- Closes a slide-in battery and gives the hand a grip to draw it out.
- Datum: middle of the case's rim at its open tail end; y aft, z up.
- Case: ABS, rim at z = 0, walls 1 mm. It is 27.6 mm wide from y = 0 to -58.8, narrows to 24.8 mm at y = -61.8, then is 14.8 mm wide to y = -70.2. The tail is open down to the 1 mm floor, whose underside is at z = -11.2.
- Latch of the case: 14 mm wide, 1.3 mm thick, underside at z = -11.2, ends at y = 7.6. A thumb lifts that end by up to 2.8 mm. Over the latch the case has a pocket, 16 mm wide with its roof at z = -7.9, that shuts cell and charger off from outside.
- Charger: board 24 x 10 mm centred on y = -5.6, top at z = -3.3, to be held down. Parts stand on it at x = -8 to -3 and beyond x = 6.
- Cell: top at z = -1.2; that gap is for swelling.
- Tunnel round the battery: roof at z = 1.25, sides at x = ±14.05, up to y = -3.6.
- Hand pull: allow 20 N.
- 100,000 a year.

The pull goes through the lid into the case, so the joint between them matters most. Both can be cemented with solvent if the lid is ABS, and I mould lid, tail cap and grip in one.

The plate is 1 mm thick, 0.25 mm under the tunnel's roof, and leaves the cell its gap. Two tongues, 46 mm long and 0.8 mm deep, run inside the case's walls. They place the lid and load the cement in shear: 20 N over 2 x 46 x 0.8 = 74 mm² is 0.3 MPa.

The cap closes the tail except for a slot 16 mm wide, in which the latch moves. Behind it the grip reaches to y = 8.2, just past the latch's end. A finger on top and the thumb on the latch pinch together, which frees and pulls in one move. The grip's rear wall stops the latch after 2.8 mm, before it is overbent.

Two ridges, 0.6 mm high, keep the finger from slipping. Two ribs hold the charger's board down, clear of its parts.

The part in CadQuery (millimetres):

```python
"""Battery lid. With the tail cap and the grip: a finger on its ridges and the thumb under the latch pinch the latch free and draw the pack.

The middle of the case's rim at its open tail end lies at (0, 54.2, 33.5) here; y points aft and z up.
"""

import math
import cadquery as cq

WALL = 1.2
RIB = 1.0
DRAFT = 1.0  # degrees, where no other draft is given; the lid always gives one
RIB_DRAFT = 0.6  # degrees, the lid's walls and ribs
PILOT_PLAY = 0.05
PACK_HALF, PACK_Z, PACK_TOP, PACK_WALL = 13.8, 22.3, 34.5, 1.0  # leaves the cell 1.2 to swell
PACK_NOSE, PACK_NOSE_HALF, PACK_SHOULDER, PACK_TAPER, PACK_TAIL = -16, 7.4, -7.6, (1.4, 3), 54.2
GRIP_HALF, GRIP_END, GRIP_RIDGE = 10, 62.4, 0.6
CHARGER, CHARGER_Y, CHARGER_Z = (24, 10, 0.8), 48.6, 29.4
LATCH_W = 14
LATCH_T = 1.3
LATCH_ROOT_Y = 43.4
LATCH_GAP = 2
LATCH_LIFT = 2.8


def lean(height, degrees=DRAFT):
    return height * math.tan(math.radians(degrees))


def both(half):
    """A symmetric plan from its left half."""
    return half + [(-x, y, r) for x, y, r in reversed(half) if x]


def oblong(x0, x1, y0, y1, r=0):
    return [(x0, y0, r), (x1, y0, r), (x1, y1, r), (x0, y1, r)]


def outline(corners, z=0, inset=0):
    """The closed wire round corners (x, y, radius) at height z, moved in by inset."""
    if sum(a[0] * b[1] - a[1] * b[0] for a, b in zip(corners, corners[1:] + corners[:1])) < 0:
        corners = corners[::-1]
    bends = []
    for k, (_, _, radius) in enumerate(corners):
        a, b, c = (cq.Vector(*corners[(k + i) % len(corners)][:2], z) for i in (-1, 0, 1))
        u, v = (b - a).normalized(), (c - b).normalized()
        half = math.atan2(u.cross(v).z, u.dot(v)) / 2
        inward, convex = cq.Vector(0, 0, 1).cross(u + v).normalized(), math.copysign(1, half)
        b = b + inward * (inset / math.cos(half))
        r = max(radius - convex * inset, 0.3) if radius else 0
        run = r * abs(math.tan(half))
        bends.append((b - u * run, b + inward * (convex * r * (1 / math.cos(half) - 1)), b + v * run, r))
    edges = []
    for (start, middle, end, r), following in zip(bends, bends[1:] + bends[:1]):
        if r:
            edges.append(cq.Edge.makeThreePointArc(start, middle, end))
        edges.append(cq.Edge.makeLine(end, following[0]))
    return cq.Wire.assembleEdges(edges)


def taper(corners, *levels):
    """A solid of one plan through levels (z, inset)."""
    wires = [outline(corners, z, inset) for z, inset in sorted(levels)]
    return cq.Workplane(obj=cq.Solid.makeLoft(wires, True))


def drafted(corners, wide, narrow, inset=0, degrees=DRAFT):
    """A plan that has its size at height wide and is drafted toward narrow."""
    return taper(corners, (wide, inset), (narrow, inset + lean(abs(narrow - wide), degrees)))


def rib(x0, x1, y0, y1, root, tip):
    """A rib of this size at its tip, drafted down to its root."""
    return taper(oblong(x0, x1, y0, y1), (tip, 0), (root, -lean(abs(tip - root), RIB_DRAFT)))


PACK_PLAN = both([(PACK_NOSE_HALF, PACK_NOSE, 1.4), (PACK_NOSE_HALF, PACK_SHOULDER, 0.4), (PACK_HALF - PACK_TAPER[0], PACK_SHOULDER, 1.3),
                  (PACK_HALF, PACK_SHOULDER + PACK_TAPER[1], 3), (PACK_HALF, PACK_TAIL, 0)])
PACK_RIM = PACK_TOP - PACK_WALL
LATCH_TOP = PACK_Z + LATCH_T
LID_EDGE = PACK_TOP - 0.4


def slab(plan, low):
    return taper(plan, (PACK_TOP, PACK_TOP - LID_EDGE), (LID_EDGE, 0), (low, lean(LID_EDGE - low, RIB_DRAFT)))


def grip(front):
    return both([(GRIP_HALF, front, 0), (GRIP_HALF, GRIP_END, 2)])


cap, slot = PACK_TAIL + WALL, LATCH_W / 2 + 1
lid = (
    slab([(x, y + WALL * (y == PACK_TAIL), r) for x, y, r in PACK_PLAN], PACK_RIM)
    .union(drafted(oblong(-PACK_HALF, PACK_HALF, PACK_TAIL, cap), PACK_RIM, PACK_Z, lean(LID_EDGE - PACK_RIM, RIB_DRAFT), RIB_DRAFT))
    .union(slab(grip(cap - 0.6), PACK_Z))
    .cut(drafted(grip(cap - WALL), PACK_Z - 1, PACK_RIM, WALL, RIB_DRAFT))
    .cut(rib(-slot, slot, PACK_TAIL - 1, cap + 1, PACK_Z - 1, LATCH_TOP + LATCH_GAP + 0.1))
    .cut(rib(-slot + 0.5, slot - 0.5, cap, GRIP_END + 1, PACK_Z - 1, LATCH_TOP + LATCH_LIFT))  # the grip's rear wall stops the latch
)
for y in (GRIP_END - 3.6, GRIP_END - 1.2):
    lid = lid.union(taper(oblong(-slot + 1, slot - 1, y - 0.6, y + 0.6), (PACK_TOP, 0), (PACK_TOP + GRIP_RIDGE, 0.25)))
for x in (-slot - 2, 4.6):  # hold the charger down
    lid = lid.union(rib(x, x + RIB, CHARGER_Y - 3, CHARGER_Y + 3, PACK_RIM + 0.3, CHARGER_Z + CHARGER[2]))
wall = PACK_HALF - PACK_WALL - PILOT_PLAY
tongue = rib(wall - 0.8, wall, PACK_SHOULDER + 5, LATCH_ROOT_Y, PACK_RIM + 0.3, PACK_RIM - 0.8)
lid = lid.union(tongue).union(tongue.mirror("YZ"))  # tongues locate it and take the cement in shear

result = lid
```
